Near the floor, a frame under a wheeled laboratory bench needs a member on each side to tie its rear corner to its front cross member. Take the front face of the rear corner as datum. The cross member is 40 mm square, its centre line lies 355 mm forward, and its end is cut at 45° in plan for a corner joint. A side frame runs alongside on the outboard side. It has two M8 threads at mid-height, 85 and 303 mm from the datum, and they can be reached only from inboard, with bolts whose heads are 13 mm across. Rolling the bench can put 200 N sideways on the member. We need 800 a year, for indoor use.

Matching the 40 mm cross member gives a flush corner, so I use 40 x 40 x 1.5 mm steel tube, sawn, drilled, and coated once the frame is welded. The rear end is square and butts on the corner. The front end is mitred at 45°, with 355 mm on the centre line.

The bolts must enter from inboard and clamp only the outboard wall, or they would crush the tube. Each position therefore has a 9 mm hole in the outboard wall and a 25 mm hole opposite, which passes the 13 mm head and its key.

The holes weaken two walls. Counting only the other two, the section modulus is 2 x 1.5 x 40² / 6 = 800 mm³. With 200 N at mid-length, 200 x 355 / 4 = 17,750 N mm, which gives 22 MPa. That is low for S235, so thicker tube would only add mass.

The part in build123d (millimetres):

```python
"""Foot rail. x = 0 is the datum, the front face of the rear corner; x runs forward and y inboard.
So FRONT is the outboard wall and BACK the inboard one. FOOT_BOLTS are measured from 20 mm behind the datum."""

from math import radians, tan
from build123d import *

FRONT = (90, 0, 0)
BACK = (-90, 0, 0)
TUBE, TUBE_WALL, TUBE_R = 40, 1.5, 3
FOOT_RAIL = 355
FOOT_BOLTS = (105, 323)


def holes(d, places, reach=8):
    """Round holes through the wall at each place."""
    with Locations(*places):
        Cylinder(d / 2, 2 * reach, mode=Mode.SUBTRACT)


def bar(section, length, mitres=(0, 0)):
    """A length of a section in the yz plane, from x = 0; mitres shorten it toward +y."""
    with BuildPart() as piece:
        extrude(section.moved(Pos(-50, 0, 0)), length + 100, dir=(1, 0, 0))
        split(bisect_by=Plane((0, 0, 0), z_dir=(1, -tan(radians(mitres[0])), 0)))
        split(bisect_by=Plane((length, 0, 0), z_dir=(1, tan(radians(mitres[1])), 0)), keep=Keep.BOTTOM)
    return piece.part


length = FOOT_RAIL
mitres = (0, 45)
drilled = [(x - TUBE / 2, turn, d) for x in FOOT_BOLTS for turn, d in ((FRONT, 9), (BACK, 25))]
size = TUBE

with BuildSketch(Plane.YZ) as section:
    RectangleRounded(size, size, TUBE_R)
    RectangleRounded(size - 2 * TUBE_WALL, size - 2 * TUBE_WALL, TUBE_R - TUBE_WALL, mode=Mode.SUBTRACT)
with BuildPart() as piece:
    add(bar(section.sketch, length, mitres))
    for x, turn, d in drilled:
        holes(d, [Location((x, 0, 0), turn) * Pos(0, 0, size / 2)])

result = piece.part
```
